- Purpose: a pair of these hangs the load hook from the tip of a model crane's boom.
- Upper end: swings freely round a fixed sleeve 3.8 mm in diameter, between two cheeks 7.8 mm apart.
- Lower end: an M2 screw, 15 mm from the sleeve's axis, passes through both plates and the hook. The hook is 3 mm thick and hangs between them.
- Load: 1 kg on the pair, so about 5 N each; rough handling by hand.
- The pair must not wander far sideways between the cheeks.
- Used indoors, often touched, with a dark metal look.
- 200 a year.

Strength hardly matters at 5 N a plate; fit and handling do. Hook and plates together should nearly fill the 7.8 mm between the cheeks. Two plates of 2 mm and the 3 mm hook make 7 mm, which leaves 0.8 mm in all to swing without rubbing.

The upper eye is 4.5 mm, a loose fit on the 3.8 mm sleeve, so the hook always falls plumb. The lower hole is 2.2 mm for the M2 screw.

Both ends are rounded to a 3.3 mm radius and joined by straight sides. That leaves 1.05 mm of metal beside the eye. The two strips there carry 5 N on 4.2 mm², about 1.2 MPa, so the rest is reserve for knocks.

Mild steel is laser-cut and drilled, with no bends. It is blackened, not painted, because paint would wear off at the moving eye.

The model, in CadQuery:

```python
"""Shackle plate."""

import cadquery as cq

CLEAR = {1.6: 1.8, 2: 2.2, 2.5: 2.7, 3: 3.4}
SHACKLE_L = 15
SHACKLE_R = 3.3
SHACKLE_T = 2
SHACKLE_EYE = 4.5

result = (
    cq.Workplane("XY")
    .center(SHACKLE_L / 2, 0)
    .slot2D(SHACKLE_L + 2 * SHACKLE_R, 2 * SHACKLE_R)
    .extrude(SHACKLE_T)
    .cut(cq.Workplane("XY").circle(SHACKLE_EYE / 2).extrude(SHACKLE_T))
    .cut(cq.Workplane("XY").center(SHACKLE_L, 0).circle(CLEAR[2] / 2).extrude(SHACKLE_T))
)
```
